This is the driven pulley for the bending axis of a robot's wrist. An HTD belt, 3 mm pitch and 9 mm wide, comes from a 24-tooth motor pulley, and the drive needs a 5:3 reduction. The peak is 1.6 N m, at up to 3,000 rpm, in both directions.

Measure from the shim on the shaft that the pulley sits against. The shaft is 10 mm thick, ends at 7.5 mm and has an M4 thread in its end. It has a seat for a 3 x 3 x 6 mm key, from 0.5 to 6.5 mm. The end washer is 12 mm across and 1 mm thick. The belt runs from 2.5 to 11.5 mm. The motor pulley has one flange, on the inner side of the belt, from 1 to 2 mm. Fixed screw heads stand up to 1 mm, from 26 mm radius outward, and a cover lies at 15 mm. Dry air; 400 a year.

Five to three on 24 teeth makes 40 teeth, 37.4 mm over the tips. I turn the pulley from 6061-T6, which keeps it light for quick reversals, and mill the grooves from the open side.

One flange is enough, since the motor pulley's flange holds the belt on the inner side, and I can turn it without a second piece. It sits on the outside, 42 mm across and 1 mm thick, and leaves the inner side open for the cutter. A 2 mm hub sets the 10 mm toothed width from 2 to 12 mm, so the belt has 0.5 mm on each side.

The whole is 13 mm long, 2 mm short of the cover. The screw head has to hide inside that, so the bore widens to 14 mm for the last 5 mm. The recess floor lies at 8 mm, 0.5 mm past the shaft's end, so the washer clamps the pulley and not the shaft. The key carries 1.6 N m / 5 mm = 320 N.

The model, in CadQuery:

```python
"""J5 pulley."""

import math
import cadquery as cq

LEAD_IN = 0.3
KEYWAY_RISE = 1.4
END_SCREW_RECESS = 5

# pitch line over the tips, groove's width and depth
PITCH_LINE, GROOVE_WIDTH, GROOVE_DEPTH = 0.38, 2, 1.2

# A toothed pulley with one flange; levels along z from the hub's end.
pitch = 3
teeth = 40
bore = 10
key = 3
hub = 18
hub_length = 2
width = 10

tip = round(teeth * pitch / math.pi - 2 * PITCH_LINE, 2)
flange = math.ceil(tip + 4)
length = hub_length + width + 1
start, end = hub_length, hub_length + width
groove_radius = tip / 2 - GROOVE_DEPTH + GROOVE_WIDTH / 2

# A pulley on an input shaft is recessed for its end screw.
recess = length - END_SCREW_RECESS
recess_diameter = 14

# Half the section of a round piece, on the XZ plane.
section = [
    (hub / 2 - LEAD_IN, 0),
    (hub / 2, LEAD_IN),
    (hub / 2, start),
    (tip / 2 - LEAD_IN, start),
    (tip / 2, start + LEAD_IN),
    (tip / 2, end),
    (flange / 2 - LEAD_IN, end),
    (flange / 2, end + LEAD_IN),
    (flange / 2, length - LEAD_IN),
    (flange / 2 - LEAD_IN, length),
    (recess_diameter / 2 + LEAD_IN, length),
    (recess_diameter / 2, length - LEAD_IN),
    (recess_diameter / 2, recess),
    (bore / 2 + LEAD_IN, recess),
    (bore / 2, recess - LEAD_IN),
    (bore / 2, LEAD_IN),
    (bore / 2 + LEAD_IN, 0),
]
wheel = cq.Workplane("XZ").polyline(section).close().revolve(360, (0, 0, 0), (0, 1, 0))

grooves = (
    cq.Workplane("XY", origin=(0, 0, start))
    .polarArray(groove_radius + 0.6, 0, 360, teeth)
    .slot2D(1.2 + GROOVE_WIDTH, GROOVE_WIDTH)
    .extrude(end - start)
)

keyway = cq.Workplane("XY").box(
    bore / 2 + KEYWAY_RISE, key, length, centered=(False, True, False)
)

result = wheel.cut(grooves).cut(keyway)
```
